Design the screw that ties a centrifuge rotor to its drive hub by hand. Zero is the seat in the rotor's stem on which a pressed-on thrust ring lands; the ring has an 11 mm bore and is 9 mm high, with 0.3 mm chamfers on its edges, the bore's too. Below the seat the screw passes a 10.5 mm guide bore 23 mm long, then an 11.4 mm gap between two pins, and enters the hub's M10 × 1.5 thread, which begins 35 mm down. It must come free of that thread after rising 12 mm. Above, it slides through a 13.2 mm hole between 21 and 24.8 mm. A plastic knob is moulded on from 28 mm upward and passes up to 10 N m. Wet cleaning and autoclaving are normal. The yearly number is 600.

I turn it from 13 mm bright bar in 303 stainless, so the upper body needs no turning and runs in the 13.2 mm hole as bought.

The tip is at −47 mm. That gives 12 mm of thread in the hub when tight, and none after the 12 mm rise. The shank stays 10 mm across up to 1 mm below the seat. There it tapers out to the ring's seat and just meets the guide's top edge, so that edge must be broken.

The ring's seat is 11.04 mm across, 0.04 mm tight and knurled. The 13 mm body forms a shoulder at its top, so the clamp force goes through the shoulder and not the press fit. A strong hand at 10 N m makes roughly 10 / (0.2 × 0.010) = 5 kN. That is 96 MPa in the thread's core and about 185 MPa on the shoulder's narrow ring, below the steel's yield of some 240.

The head runs to 50 mm. Its knurl locks the knob against turning, and a groove 3 mm wide and 10 mm across locks it against pulling off.

The model, in OpenSCAD:

```openscad
// Tie-down screw.

$fn = 96;

BREAK = 0.5;  // the usual chamfer
RING_FIT = 0.04;
TIE_D = 10;
TIE_TIP = -47;
BODY_D = 13;
TIE_TOP = 50;
KNURL_L = 16;
LOCK_D = 10;
LOCK_W = 3;
RING_ID = 11;
RING_H = 9;
TIE_SHANK = [
    [TIE_D / 2 - 1, TIE_TIP],
    [TIE_D / 2, TIE_TIP + 1],
    [TIE_D / 2, -1],
    [(RING_ID + RING_FIT) / 2, 1],
    [(RING_ID + RING_FIT) / 2, RING_H],
    [BODY_D / 2, RING_H]
];

// The knurled head and its groove lock it in the knob; the ring's seat is knurled too.
module tie_down_screw() {
    rotate_extrude()
        difference() {
            polygon(concat(
                [[0, TIE_TIP]],
                TIE_SHANK,
                [
                    [BODY_D / 2, TIE_TOP - BREAK],
                    [BODY_D / 2 - BREAK, TIE_TOP],
                    [0, TIE_TOP]
                ]
            ));
            translate([LOCK_D / 2, TIE_TOP - (KNURL_L + LOCK_W) / 2])
                square([BODY_D, LOCK_W]);
        }
}

tie_down_screw();
```
